Inside a 150 mm friction wheel, 30 mm wide, this part carries a rubber tread that needs 12 to 15 mm of thickness and a firm bond. It sits on a steel hub with a 54 mm pilot and a 98 mm flange, and three M6 screws on an 84 mm circle hold it there; the tread's middle must lie 3 mm above the flange's face. The rail presses with up to 1,000 N, drive torque reaches 70 N m both ways, and the tread must run true to the bore. The need is 500 a year, for indoor use.

The shape is a rim, a thin web and a bore, which fill less than a third of a solid disc. Turning it from bar would waste the rest, and 500 a year don't justify a die, so it is sand cast in grey iron and turned from both sides.

The rim is 122 mm outside, which leaves 14 mm for the rubber, and 30 mm wide. Its wall is 4 mm at the edge and thickens toward the web, so the pattern draws from the sand; 3 mm fillets join the two.

The web is 6 mm thick and lies in the middle, so the tread's centre falls 3 mm above the flange and the load bends nothing sideways. The bore is finished to 54 mm before the rubber goes on, and locates the part in the tyre's mould. Three 6.6 mm holes pass the screws.

The part in FreeCAD (millimetres):

```python
"""Wheel centre. z = 0 is the middle of web and tread; the hub flange's face lies on z = -3."""

import math

import FreeCAD as App
import Part
from FreeCAD import Vector

CLEAR = {5: 5.5, 6: 6.6, 8: 9, 10: 11}  # clearance holes, ISO 273 medium
WHEEL_W = 30
RIM_D, RIM_INSIDE = 122, 114
WEB = 6
HUB_D = 54
HUB_SCREW_R, HUB_SCREW_ANGLE = 42, 8


def section(points):
    """The half section (radius, z) of a round piece."""
    corners = [Vector(r, 0, z) for r, z in points]
    return Part.Face(Part.makePolygon(corners + corners[:1]))


rim, inside, half, bore = RIM_D / 2, RIM_INSIDE / 2, WHEEL_W / 2, HUB_D / 2
upper = [(rim, half), (inside + 0.5, half), (inside, half - 0.5), (inside - 1.5, WEB / 2),
         (bore + 0.7, WEB / 2), (bore, WEB / 2 - 0.7)]
lower = [(r, -z) for r, z in reversed(upper)]
part = section(upper + lower).revolve(Vector(0, 0, 0), Vector(0, 0, 1), 360)

# the corners between web and rim
corner_edges = [e for e in part.Edges
                if isinstance(e.Curve, Part.Circle) and abs(e.Curve.Radius - (inside - 1.5)) < 1e-4]
part = part.makeFillet(3, corner_edges)

holes = []
for i in range(3):
    angle = math.radians(HUB_SCREW_ANGLE + i * 120)
    base = Vector(HUB_SCREW_R * math.cos(angle), HUB_SCREW_R * math.sin(angle), -half)
    holes.append(Part.makeCylinder(CLEAR[6] / 2, WHEEL_W, base))
part = part.cut(holes)

result = part
Part.show(result)
```
